- The turning ring of a crossed roller bearing; it carries a robot arm and is driven by a gear brim bolted to its rear face. Datum: that face, z = 0.
- Customer's flange: 110 mm h7 pilot, twelve M4 bolts passing through on a 102 mm circle from 15°.
- Gear brim: register 90.99 mm, 0.8 mm high; four M3 screws on the same circle from 0°, reaching 5.5 mm in.
- O-ring in the brim joint: 93 x 1 mm.
- Rollers: 6 mm, crossed, on an 86 mm circle at z = 7.5.
- Inner ring: 85 mm outside.
- Oil seal at the front: 94 mm outside, 4.5 mm wide; its front must lie between z = 18 and 19.
- Tilting moment 258 N m with 3,000 N radial; worst roller 1,340 N. Torque 137 N m.
- 6,000 a year, greased inside.

I choose 100Cr6 for the raceway and start from a forged ring, because turning it from bar would throw away about 70 % of the steel. Both sides are turned and the holes drilled and tapped while it is soft. The raceway is then induction hardened 1.4 mm deep and ground. The pilot and the rear recess are finish ground after hardening too, because it can move the ring by more than their fits allow.

The ring is one piece, so preload cannot change with the customer's bolts. The 90° groove reaches 47.2 mm radius, which leaves 1.5 mm of steel to the bolt holes.

A width of 18.5 mm holds the groove and a seal seat 4.7 mm deep, so the seal sits 0.2 mm below the front face. The 87 mm bore clears the inner ring by 1 mm all round and leaves a shoulder for the seal to stop on.

At the rear, the 91 mm recess centres the brim's register with 0.01 mm of play, for which ring and brim are paired by size. It is 1.3 mm deep, so the brim lies on the face and not on the recess floor. The O-ring groove beside it is 0.8 mm deep.

CAD program (build123d, mm):

```python
"""Outer ring."""

from math import cos, radians, sin, sqrt, tan
from build123d import *

OUTSIDE_D = 110  # pilot, h7
EDGE = 0.5  # lead-in chamfer
SMALL_EDGE = 0.3
FINE_EDGE = 0.2  # also at the mouths of holes
PITCH = {2.5: 0.45, 3: 0.5, 4: 0.7}  # ISO metric coarse
M4_CLEAR = 4.5  # ISO 273 medium
BOLT_CIRCLE_D = 102  # the user's twelve M4 bolts, size 25 pattern
BOLTS = 12
SCREWS = 4  # in the rear face, midway between two bolts
SCREW_D = 3
SCREW_TAP_DEPTH = 6.5
SCREW_DRILL_DEPTH = 8
RIM_THICK = 2.5
REGISTER_D = 91  # centres the brim in the outer ring
OUTER_WIDTH = 18.5
OUTER_BORE = 87
RECESS_DEPTH = 1.3  # takes the register
ROLLER_CIRCLE_D = 86
ROLLER_Z = 10  # from the rear face of the brim, which lies RIM_THICK behind this ring
ROLLER_D = 6
ROLLER_PRELOAD = 0.004  # the rollers are this much tight between their flanks, set by the grade of roller
GROOVE_DEPTH = (ROLLER_D - ROLLER_PRELOAD) / sqrt(2)  # roller circle to the apex of each 90 degree groove
RELIEF_WIDTH = 1.1  # run-out for the grinding wheel at the apex
SEAL_D = 94  # the slim section that is sold for reducers, not one of DIN 3760
SEAL_WIDTH = 4.5
SEAL_SINK = 0.2
SEAT_FILLET = 0.5
CORD = 1  # O-rings
CORD_GROOVE_WIDTH = 1.5
CORD_GROOVE_DEPTH = 0.8  # squeezes the cord by a fifth
BRIM_RING_BORE = 93
SEAL_SEAT_DEPTH = SEAL_WIDTH + SEAL_SINK


def polar(radius, angle):
    return radius * cos(radians(angle)), radius * sin(radians(angle))


def pattern(diameter, count, between=False):
    """Centres on a bolt circle: from 0 degrees, or half a step on."""
    return [polar(diameter / 2, 360 * (k + between / 2) / count) for k in range(count)]


BOLT_HOLES = pattern(BOLT_CIRCLE_D, BOLTS, between=True)
REAR_SCREW_HOLES = pattern(BOLT_CIRCLE_D, SCREWS)


def section(points, chamfers=(), fillets=()):
    """A half section in (radius, z) to revolve; chamfers and fillets are (corner, size)."""
    with BuildSketch() as flat:
        Polygon(*points, align=None)
        for corner, size in chamfers:
            chamfer(flat.vertices().sort_by_distance(corner)[0], size)
        for corner, size in fillets:
            fillet(flat.vertices().sort_by_distance(corner)[0], size)
    return Plane.XZ * flat.sketch


def vee(z, side):
    """A 90 degree roller groove with its relief: side 1 in the outer ring, -1 in the inner."""
    middle, half = ROLLER_CIRCLE_D / 2, RELIEF_WIDTH / 2
    apex = middle + side * GROOVE_DEPTH
    foot = apex - side * half
    points = [(middle, z - GROOVE_DEPTH), (foot, z - half), (apex, z - half), (apex, z + half), (foot, z + half), (middle, z + GROOVE_DEPTH)]
    return section(points[::side])


def cord_groove(ring_bore, z):
    """An O-ring groove in a rear face at z."""
    inner = (ring_bore + CORD - CORD_GROOVE_WIDTH) / 2
    outer = inner + CORD_GROOVE_WIDTH
    return section([(inner, z), (outer, z), (outer, z + CORD_GROOVE_DEPTH), (inner, z + CORD_GROOVE_DEPTH)])


def tapped(d, thread_depth, drill_depth):
    """A blind tapped hole from z = 0 toward -z, with its chamfer and the point of its drill."""
    core = (d - PITCH[d]) / 2
    tip = drill_depth + core / tan(radians(59))
    outline = section([(0, 0), (0, -tip), (core, -drill_depth), (core, -thread_depth), (d / 2, -thread_depth), (d / 2, -FINE_EDGE), (d / 2 + FINE_EDGE, 0)])
    with BuildPart() as hole:
        revolve(outline, Axis.Z)
    return hole.part


def mouths(part, z, *diameters):
    """The edges at which holes of these diameters open in the face at z."""
    circles = part.edges().filter_by(GeomType.CIRCLE)
    return [edge for edge in circles if abs(edge.arc_center.Z - z) < 0.001 and any(abs(2 * edge.radius - d) < 0.001 for d in diameters)]


outer, width = OUTSIDE_D / 2, OUTER_WIDTH
bore, seat, recess = OUTER_BORE / 2, SEAL_D / 2, REGISTER_D / 2
shoulder = width - SEAL_SEAT_DEPTH
outline = section(
    [(recess, 0), (outer, 0), (outer, width), (seat, width), (seat, shoulder), (bore, shoulder), (bore, RECESS_DEPTH), (recess, RECESS_DEPTH)],
    chamfers=[((outer, 0), EDGE), ((outer, width), EDGE), ((seat, width), EDGE), ((recess, 0), FINE_EDGE), ((bore, shoulder), SMALL_EDGE), ((bore, RECESS_DEPTH), SMALL_EDGE)],
    fillets=[((seat, shoulder), SEAT_FILLET)])
raceway, groove = vee(ROLLER_Z - RIM_THICK, 1), cord_groove(BRIM_RING_BORE, 0)
thread = tapped(SCREW_D, SCREW_TAP_DEPTH, SCREW_DRILL_DEPTH)
with BuildPart() as ring:
    revolve(outline, Axis.Z)
    revolve(raceway, Axis.Z, mode=Mode.SUBTRACT)
    revolve(groove, Axis.Z, mode=Mode.SUBTRACT)
    with Locations(*BOLT_HOLES):
        Hole(M4_CLEAR / 2)
    chamfer(mouths(ring, 0, M4_CLEAR) + mouths(ring, width, M4_CLEAR), FINE_EDGE)
    with Locations(*REAR_SCREW_HOLES):
        add(thread, rotation=(180, 0, 0), mode=Mode.SUBTRACT)

result = ring.part
```
